A belt tensioner's wheel needs a fixed axle that stands out from one wall of a closed case and can be shifted to tighten the belt. Distances are from that wall.

- Wall: a slot 6.6 wide with 12 of travel. An M6 screw comes through from behind and reaches 9.5 past the wall.
- Wheel: it starts at 14, with an 18 mm hole at that end. Its two 608 bearings (8 bore, inner ring 12.5 outside) occupy 21.5 to 35.5 and must be held endways.
- Belt force: 100 N across the axle, at 28.5.
- The cover's inside is at 44.
- The fitter must be able to stop the axle turning while the screw is tightened, with the wheel already on it.
- 300 a year.

With one screw behind it, the axle relies on a broad foot. Ø18 spans the slot well. The belt's moment is 100 × 28.5 = 2.85 N m, which over the foot's 9 mm radius asks for about 320 N of clamping, and an M6 screw gives thousands.

The piece is turned from stainless 303 bar. The foot is 12 long and ends 2 short of the wheel. Its outer 6 mm has two flats, 15 across, where a thin spanner reaches. A Ø11.5 shoulder runs through the wheel's hole and touches only the inner ring.

The journal is 7.99, so the bearings slide on, and a circlip groove at 35.5 keeps them there. The end at 38.5 is 5.5 clear of the cover. The M6 thread is 14 deep, and its drilled hole ends 3 mm before the journal begins. Stress at the journal's root is 100 × 7 / 50 = 14 MPa.

The model, in build123d:

```python
"""Idler pin. Its foot, on z = 0, is clamped over the bulkhead's slot, and has two flats for a spanner."""

import math
from build123d import *

COVER_T = 3
CASE_ROOM = 44
CASE_Y = COVER_T + CASE_ROOM
PITCH = {4: 0.7, 5: 0.8, 6: 1, 8: 1.25}
CORE = {4: 3.3, 5: 4.2, 6: 5, 8: 6.8}
BEARINGS = {6001: (12, 28, 8, 17.1), 6002: (15, 32, 9, 20.4), 608: (8, 22, 7, 12.5), 6800: (10, 19, 5, 12.9), 6801: (12, 21, 5, 14.9)}  # bore, outside, width, inner ring
SEAT_PLAY = 0.01
CLIPS = {6: (5.7, 0.7, 8.3), 8: (7.6, 0.8, 11), 12: (11.5, 1, 15.4), 15: (14.3, 1, 18.7), 22: (23, 1, 18.5), 28: (29.4, 1.2, 24.4), 32: (33.7, 1.2, 27.3)}  # DIN 471 and 472: groove, thickness, free edge
CLIP_PLAY = 0.1
PIN_THREAD = 14
IDLER_W = 29
IDLER_Y = 4
IDLER_FOOT_D = 18
IDLER_FOOT_L = 12
IDLER_FLATS = 15
IDLER_SHOULDER = 11.5
IDLER_NOSE = 3
X, Y, Z = Vector(1, 0, 0), Vector(0, 1, 0), Vector(0, 0, 1)
DOWN = (Align.CENTER, Align.CENTER, Align.MAX)


def at(point, way=Z, across=None):
    """A place whose z axis points along way and whose x axis points across."""
    way = Vector(way)
    across = across if across is not None else Y if abs(way.X) > 0.9 else X - way * (way.X / way.length ** 2)
    return Plane(origin=point, x_dir=across, z_dir=way).location


def turned(profile):
    """Revolves a profile of (radius, z) about z."""
    with BuildPart() as body:
        with BuildSketch(Plane.XZ):
            Polygon(*profile, align=None)
        revolve(axis=Axis.Z)
    return body.part


def drill_tip(d):
    return d / 2 / math.tan(math.radians(59))


def drilled_depth(size, thread):
    return thread + 3 * PITCH[size]


def tapped_hole(size, thread):
    """A blind tapped hole, down from z = 0."""
    deep = drilled_depth(size, thread)
    return turned([(0, 0), (size / 2, 0), (size / 2, -thread), (CORE[size] / 2, -thread), (CORE[size] / 2, -deep), (0, -deep - drill_tip(CORE[size]))])


def clip_groove(size, z):
    """The groove of a circlip, from z up."""
    groove, width = CLIPS[size][0] / 2, CLIPS[size][1] + CLIP_PLAY
    edge = size / 2 + math.copysign(1, size / 2 - groove)
    return turned([(groove, z), (edge, z), (edge, z + width), (groove, z + width)])


IDLER_SEAT = IDLER_W / 2 + BEARINGS[608][2]
IDLER_PIN_SEAT = CASE_Y - IDLER_Y - IDLER_SEAT
IDLER_GROOVE = IDLER_PIN_SEAT + 2 * BEARINGS[608][2]


def idler_pin_outside():
    r, end = (BEARINGS[608][0] - SEAT_PLAY) / 2, IDLER_GROOVE + IDLER_NOSE
    return [(r - 0.5, end), (r, end - 0.5), (r, IDLER_PIN_SEAT), (IDLER_SHOULDER / 2, IDLER_PIN_SEAT), (IDLER_SHOULDER / 2, IDLER_FOOT_L), (IDLER_FOOT_D / 2, IDLER_FOOT_L)]


outside = idler_pin_outside()
with BuildPart() as pin:
    add(turned([(0, outside[0][1]), *outside, (IDLER_FOOT_D / 2, 0), (0, 0)]))
    add(clip_groove(8, IDLER_GROOVE), mode=Mode.SUBTRACT)
    with Locations((0, 0, IDLER_FOOT_L)), GridLocations(IDLER_FLATS + IDLER_FOOT_D, 0, 2, 1):
        Box(IDLER_FOOT_D, IDLER_FOOT_D, IDLER_FOOT_L / 2, align=DOWN, mode=Mode.SUBTRACT)
    with Locations(at((0, 0, 0), -Z)):
        add(tapped_hole(6, PIN_THREAD), mode=Mode.SUBTRACT)

result = pin.part
```
